- Gives lift high up in the flooded stern of an underwater drone, which helps to keep it upright. Depth 300 m.
- Datum: hull axis, y to starboard, z up. Free length along the hull: 24.5 mm.
- It is fixed to a thruster housing with a hub 19 mm across, and above it a rib 2 mm thick up to z = 21.7.
- Housing screws with 5.5 mm heads lie at 32 mm radius: top, port and starboard. They go in after the foam is on.
- A valve 9 mm across stands at 28.5 mm radius, 45°; a sensor 11 mm across at 26 mm, 135°.
- The skin leaves 45 mm of radius and a ceiling at z = 43.5, under which air must pass. Its tabs, 10 mm wide, reach in to 41.5 mm at 45° and 135°.
- Intake seats begin at y = ±38.5.
- Five a year.

Lift counts most above the axis, so the block is an arch that starts at z = 4, clear of the side screws. Closed-cell subsea foam of 0.25 g/cm³ stands 300 m. Routing it from board means one outline, 24 mm thick, with rounded inside corners; epoxy then seals the cut cells. The outline holds over the epoxy: the router must cut it back all round by the coat's thickness, about 0.2 mm, or the coat uses up the 0.1 mm at the hub and the 0.2 mm at the sensor.

The outline takes what room there is: 44.2 mm radius, 76 mm width between the intake seats, and a flat top at z = 41, which leaves 2.5 mm for air to pass.

Underneath it straddles the hub with 0.1 mm to spare, and a 5.2 mm slot takes the rib. One 6.5 mm hole passes the top screw and its key. Two round ways of 14.4 mm clear valve and sensor, and two notches let the skin's tabs by. About 19 cm² × 24 mm is 46 cm³. Nearly 2 cm³ of that is the epoxy round the outline, which lifts nothing; the foam within is worth some 34 g of lift.

The part in CadQuery (millimetres):

```python
"""Stern foam. Straddles the hub and the top rib of the intake housing, and clears the vacuum plug and the pressure sensor.

Here x points to starboard, y up and z aft, from the hull axis at the block's front face."""

import cadquery as cq

DIAGONALS = (45, 135, 225, 315)
CEILING_Z = 43.5
CROWN_WAY = 2.5
TAB_R = 46.3
TAB_T = 4.8
VALVE_R = 28.5
ROTOR_R = 20
HUB_R = 9.5
DUCT_R = ROTOR_R + 0.7
FOOT_R = 32
TAIL_FOAM_R = 44.2
STERN_FOAM_T = 24
ROUTED_R = 2.6


def tail_arch(low, thickness):
    """What lies above that height inside the tail cone, with ways for the air at the crown, the skin's tabs, and the housing's screws and their key."""
    block = (
        cq.Workplane("XY")
        .box(76, CEILING_Z - CROWN_WAY - low, thickness, centered=(True, False, False))
        .translate((0, low, 0))
    )
    tabs = (
        cq.Workplane("XY")
        .polarArray(TAB_R, DIAGONALS[0], 90, 2)
        .rect(2 * TAB_T + 1.6, 12)
        .extrude(thickness)
        .edges("|Z")
        .fillet(ROUTED_R)
    )
    screws = cq.Workplane("XY").polarArray(FOOT_R, 0, 360, 4).circle(3.25).extrude(thickness)
    return cq.Workplane("XY").circle(TAIL_FOAM_R).extrude(thickness).intersect(block).cut(tabs).cut(screws)


hub = cq.Workplane("XY").circle(HUB_R + 0.1).extrude(STERN_FOAM_T)
rib = cq.Workplane("XY").slot2D(2 * DUCT_R + 2 * ROUTED_R, 2 * ROUTED_R, 90).extrude(STERN_FOAM_T)
valves = (
    cq.Workplane("XY")
    .polarArray(VALVE_R - 1, DIAGONALS[0], 90, 2)
    .circle(7.2)
    .extrude(STERN_FOAM_T)
)

foam = tail_arch(4, STERN_FOAM_T).cut(hub).cut(rib).cut(valves)

result = foam
```
